A crawler's camera rides ahead of its hull and needs something in front of it to take the knocks. The same piece is the handhold for lifting the nose, with 150 N upward at its foremost point.

Sizes are forward from the front face of the hull's body, up from the floor and out from the middle. The nose is screwed onto that face and reaches 59 forward. Two upright bracket plates carry it. Their outer faces are 77.2 out, and each has three holes for M4 screws, 82 up and 66, 81 and 96 forward.

With the lift folded, the camera may point any way. It then stays within 79 mm of a point in the middle, 210 forward and 131 up. Nothing may reach beyond 370 forward. It works in sewage, scrapes along walls and is gripped with gloves. 120 a year.

A single U of round rod guards the front and both sides and gives a hand a smooth grip. With one bend of 83.7 mm radius, it needs only one setting of the bender.

The bow's centreline comes 285 mm forward. From the camera's centre that is 75 mm ahead and 49 mm below, or 89.3 mm away. Less half the rod, the gap is 82.8 mm against the camera's 79. Under 4 mm is tight, but the bow stays short, 291 mm forward in all.

Each leg carries 75 N at 189 mm from its front screw, which is 14.2 N m. A 13 mm rod, less its 4.5 mm screw hole and the countersink, has about 188 mm³ there, so it sees 75 MPa. 6061-T6 bears that well.

The screws are countersunk from outside, so that no head snags on a pipe joint. Each head lies 1.8 mm below the rod's outermost line. Flush with that line, the upper and lower edges of the 8.96 mm head would stand up to 1.8 mm clear, where the rod curves away. The rod is polished, since a coloured coat would soon be scraped off.

CAD program (FreeCAD, mm):

```python
"""Bumper. Forward is -y. The piece is drawn from the start of its bend, 201 mm forward of the body's front face, and from the rod's centreline, 82 mm up.
The constants in y count from the middle axle, 212 mm behind that face."""

import FreeCAD as App
import Part
from FreeCAD import Vector

SIDES = (1, -1)
CLEAR = {1.6: 1.8, 2: 2.4, 2.5: 2.9, 3: 3.4, 4: 4.5, 5: 5.5, 6: 6.6, 8: 9}
COUNTERSINK = 8.96  # for ISO 10642 M4
HULL_X = 62
BUMPER_D = 13
BUMPER_HEAD_SUNK = 1.8  # the rod curves away by this much at a head's upper and lower edges
BUMPER_Y = -258
BUMPER_BEND_Y = -413
BUMPER_WASHERS = 7
BRACKET_T = 4
BRACKET_X = HULL_X + BUMPER_WASHERS * 1.6
BUMPER_END_Y, BUMPER_ROD_SCREWS = BUMPER_Y - 11, [BUMPER_Y - 20 - 15 * k for k in range(3)]


def holes(mouths, way, *steps, lead_in=0):
    """Holes along way from each mouth; each step is (diameter, depth from the mouth)."""
    tools = []
    for at in mouths:
        for d, depth in steps:
            tools.append(Part.makeCylinder(d / 2, depth, at, way))
        if lead_in:
            tools.append(Part.makeCone(steps[0][0] / 2 + lead_in, steps[0][0] / 2, lead_in, at, way))
    return tools


def hoop(d, half_width, leg, screws, sunk):
    """A U of rod: its legs lie along +y from y = 0, its bow in front. Sunk screws go through each leg from outside."""
    rim = (COUNTERSINK - CLEAR[4]) / 2 + sunk
    section = Part.Face(Part.Wire(Part.makeCircle(d / 2, Vector(half_width, 0, 0), Vector(0, 1, 0))))
    bow = section.revolve(Vector(0, 0, 0), Vector(0, 0, -1), 180)
    legs = [Part.makeCylinder(d / 2, leg, Vector(s * half_width, 0, 0), Vector(0, 1, 0)) for s in SIDES]
    rod = bow.fuse(legs).removeSplitter()
    for s in SIDES:
        mouths = [Vector(s * (half_width + d / 2), y, 0) for y in screws]
        rod = rod.cut(holes(mouths, Vector(-s, 0, 0), (CLEAR[4], d + 1), lead_in=rim))
    return rod.removeSplitter()


BUMPER_HOOP = (BUMPER_D, BRACKET_X + BRACKET_T + BUMPER_D / 2, BUMPER_END_Y - BUMPER_BEND_Y, [y - BUMPER_BEND_Y for y in BUMPER_ROD_SCREWS], BUMPER_HEAD_SUNK)


def make_bumper():
    return hoop(*BUMPER_HOOP)


result = make_bumper()
Part.show(result)
```
